- Stops a flat lithium pouch cell from rattling in the bay of a small flying toy.
- The cell, 32 x 20 x 8 mm and 10 g, lies on the bay's door. Between its upper face and the bay's roof there is a gap of 1.1 mm.
- The roof is unbroken for 20.6 mm along the cell's length, centred on it, and about 21 mm across; beyond that it has openings.
- The cell may swell a little with age and must not be squeezed hard.
- It has to stay in the bay when the cell is changed.
- Needed: 100,000 a year.

Foam does both jobs, since it presses lightly now and gives way when the cell swells. I take a 1.5 mm sheet, which the 1.1 mm gap squeezes by 0.4 mm, about a quarter. That is enough to hold 10 g still.

The piece is 20 x 14 mm. The length just fits the unbroken part of the roof, so no edge hangs into an opening where it could be peeled off by the cell. It is self-adhesive and goes on the roof, so it stays behind when the battery comes out. The corners are rounded to 1 mm, because sharp ones lift first. A steel-rule die cuts it from sheet.

The model, in CadQuery:

```python
"""Battery pad."""

import cadquery as cq

BATTERY_PAD = (20, 14, 1.5)
PAD_CORNER = 1


def pad(length, width, thickness):
    return (
        cq.Workplane("XY")
        .box(length, width, thickness, centered=(True, True, False))
        .edges("|Z")
        .fillet(PAD_CORNER)
    )


result = pad(*BATTERY_PAD)
```
